This is the writing surface of a desk that can be rebuilt in several layouts, and it must carry 36 kg. It lies on a steel frame 495 mm deep; positions are from the frame's rear left corner, across then forward. The top reaches from 2.5 mm outside the frame on the left, front and rear to a side top at 1,207.5 mm, whose surface is 15 mm above the frame. Rails support it along the front and rear, 475 mm apart. M6 bolts rise 10 mm above the frame at 270/485, 910/485, 1,165/485, 1,165/10, 10/100 and 10/395 mm. A monitor stand bolts on in the same way at 270 and 910 mm across, 10 and 130 mm in from either long edge of the frame. Surfaces must wipe clean; 30,000 a year, at low cost.

Low cost and a surface that wipes clean point to melamine-faced MDF, which needs no painting. At 15 mm it comes level with the side top. With 353 N at the middle of a 475 mm wide strip between the rails, the bending stress is about 2.4 MPa, which is little for MDF.

The core is sawn to 1,208 x 498 mm. A 1 mm ABS band round it covers the raw edges and makes up 1,210 x 500 mm.

MDF won't hold a machine thread through repeated rebuilding, so each bolt gets a screw-in metal insert. There are 12: six for the frame, four for the stand at the rear edge, and two more for the stand at the other edge, where two frame positions serve again.

Each insert hole is 8 mm wide and 11.5 mm deep, for an insert 10 mm long. That leaves 3.5 mm of board, so the writing surface stays unbroken. All holes are drilled from below in one setting.

CAD program (FreeCAD, mm):

```python
"""Main top.

The origin is the middle of the underside; x runs to the right, y to the rear and z up.
"""

import FreeCAD as App
import Part
from FreeCAD import Vector

BOARD, OVERHANG = 15, 2.5
BAND = 1
MAIN_W, MAIN_D = 1210, 500
SIDE_W = 265
INSERT_HOLE = 8
INSERT_DEPTH = 11.5
TUBE = 20
HALF = TUBE / 2
END_D, TOWER_W = (size - 2 * OVERHANG for size in (MAIN_D, SIDE_W))
END_DEPTHS = (HALF, END_D - HALF)
MAIN_MID = MAIN_W / 2 - OVERHANG
END_BOLT_DEPTHS, LAST_BOLT_X = (100, END_D - 100), 1165
STAND_MID, POST_PITCH = 590, 640
POST_X = (STAND_MID - POST_PITCH / 2, STAND_MID + POST_PITCH / 2)
SPACER_DEPTH = TOWER_W / 2
TOP_BOLT_X = (*POST_X, LAST_BOLT_X)
MAIN_BOLTS = [(x, -END_DEPTHS[1]) for x in TOP_BOLT_X] + [(LAST_BOLT_X, -HALF)] + [(HALF, -d) for d in END_BOLT_DEPTHS]
STAND_BOLTS = [(x, -d) for x in POST_X for d in (HALF, SPACER_DEPTH)]
MAIN_INSERTS = MAIN_BOLTS + STAND_BOLTS + [(x, SPACER_DEPTH - END_D) for x in POST_X]

inserts = [
    Part.makeCylinder(INSERT_HOLE / 2, INSERT_DEPTH, Vector(x - MAIN_MID, y + END_D / 2, 0))
    for x, y in MAIN_INSERTS
]

width, depth = MAIN_W - 2 * BAND, MAIN_D - 2 * BAND
board = Part.makeBox(width, depth, BOARD, Vector(-width / 2, -depth / 2, 0))

result = board.cut(inserts)
Part.show(result)
```
